A drone's folding arm is locked by a 10 mm pin through the upright eye of a stay; a plate above holds the pin's top, and this lug, on the outer side of a 40 mm post of the welded aluminium frame, holds its lower end 81 mm further down. From the post's axis the pin stands at (125, -25) mm in flight and at (-44, 65) for transport, and at each place an aluminium V-block of 28 × 46 mm stands on top, with its 28 mm running from the hole along headings of 305.5 and 279 degrees. The eye may be leaned on the lug with 100 N, the side toward negative y between post and flight hole must stay open, and 80 lugs are needed a year.

Both pin places go into one flat plate, so their distance comes from the laser. I use 6 mm 6061, which welds to the post and the V-blocks.

Each hole has a round pad of 31 mm radius, centred 14 mm along the V-block's heading so that the block has plate under it. A straight belt joins the pads past the outside of the post. The inner side is cut away, and a half-round seat of 40 mm lets the lug slide on from outside for welding.

Leaning on the eye is the load that bends it. 100 N at 112 mm from the section beside the post, about 47 mm wide, gives 40 MPa, against 115 MPa beside a weld. The two holes finish at 10.2 mm, as drawn; the laser cuts them at 9 mm, which leaves 0.6 mm a side. They are drilled to 10 mm and then reamed, both in line with the upper plate after welding, since heat would shift them; the reamer takes only the last 0.1 mm a side.

The model, in FreeCAD:

```python
"""Lock lug. Welded to the head post under the stay's eye, so that the lock pin is held at both ends. A pad round each hole carries a V-block. The post's axis is at (0, 135), and the underside is z = 0."""

import math
import FreeCAD as App
import Part
from FreeCAD import Vector


def sin(angle):
    return math.sin(math.radians(angle))


def cos(angle):
    return math.cos(math.radians(angle))


Z = Vector(0, 0, 1)
HEAD_D = 40
MAST_X = 1240
HEAD_Y = 135
LOCK_LUG_T = 6
HINGE_X, HINGE_Y, ARM_L, ARM_ANGLE = 412, 430, 1930, 12
STAY_OFFSET = 48
LOCK = (125, 110)
LOCK_HOLE = 10.2
VEE_SEAT = (28, 46, 10)
PARK_Y = 200
TIP_XY = Vector(HINGE_X + ARM_L * cos(ARM_ANGLE), HINGE_Y + ARM_L * sin(ARM_ANGLE), 0)
STAY_XY = TIP_XY + Vector(sin(ARM_ANGLE), -cos(ARM_ANGLE), 0) * STAY_OFFSET
STAY_RUN = Vector(MAST_X + LOCK[0], LOCK[1], 0) - STAY_XY
STAY_L, STAY_ANGLE = STAY_RUN.Length, math.degrees(math.atan2(STAY_RUN.y, STAY_RUN.x)) % 360
PARK_ANGLE = math.degrees(math.asin((HINGE_Y - STAY_OFFSET - PARK_Y) / STAY_L))
PARK = (HINGE_X + ARM_L - STAY_L * cos(PARK_ANGLE) - MAST_X, PARK_Y)
SEATS = [(*LOCK, STAY_ANGLE + 90), (*PARK, PARK_ANGLE + 270)]  # each hole, and the way in which the eye swings to it


def belt_round(circles):
    """The outline that a belt takes round circles (x, y, radius), which are listed anticlockwise."""
    spans = []
    for (x0, y0, r0), (x1, y1, r1) in zip(circles, circles[1:] + circles[:1]):
        normal = math.degrees(math.atan2(y1 - y0, x1 - x0) - math.acos((r0 - r1) / math.hypot(x1 - x0, y1 - y0)))
        way = Vector(cos(normal), sin(normal), 0)
        spans.append((normal, Vector(x0, y0, 0) + way * r0, Vector(x1, y1, 0) + way * r1))
    edges = []
    for (x, y, r), (before, _, arrive), (after, leave, reach) in zip(circles, spans[-1:] + spans, spans):
        if r:
            middle = before + (after - before) % 360 / 2
            edges.append(Part.Arc(arrive, Vector(x + r * cos(middle), y + r * sin(middle), 0), leave).toShape())
        edges.append(Part.LineSegment(leave, reach).toShape())
    return Part.Face(Part.Wire(edges))


def drill(shape, places, d, depth):
    """Holes that go down from each place."""
    for place in places:
        shape = shape.cut(Part.makeCylinder(d / 2, depth, place, -Z))
    return shape


root, radius = HEAD_D / 2 + 5, VEE_SEAT[0] + 3
pads = [(x + VEE_SEAT[0] / 2 * cos(way), y + VEE_SEAT[0] / 2 * sin(way), radius) for x, y, way in SEATS]
edge, corner = pads[0][0] - radius, pads[0][1]

part = belt_round([*pads, (-root, HEAD_Y, 0)]).extrude(Z * LOCK_LUG_T)
points = [(-2 * root, 0), (edge - 2, 0), (edge - 2, corner), (root, HEAD_Y), (-2 * root, HEAD_Y)]
outline = Part.makePolygon([Vector(x, y, 0) for x, y in points + points[:1]])
part = part.cut(Part.Face(outline).extrude(Z * LOCK_LUG_T))
part = part.cut(Part.makeCylinder(HEAD_D / 2, LOCK_LUG_T, Vector(0, HEAD_Y, 0)))
part = drill(part, [Vector(x, y, LOCK_LUG_T) for x, y in (LOCK, PARK)], LOCK_HOLE, LOCK_LUG_T)

result = part.removeSplitter()
Part.show(result)
```
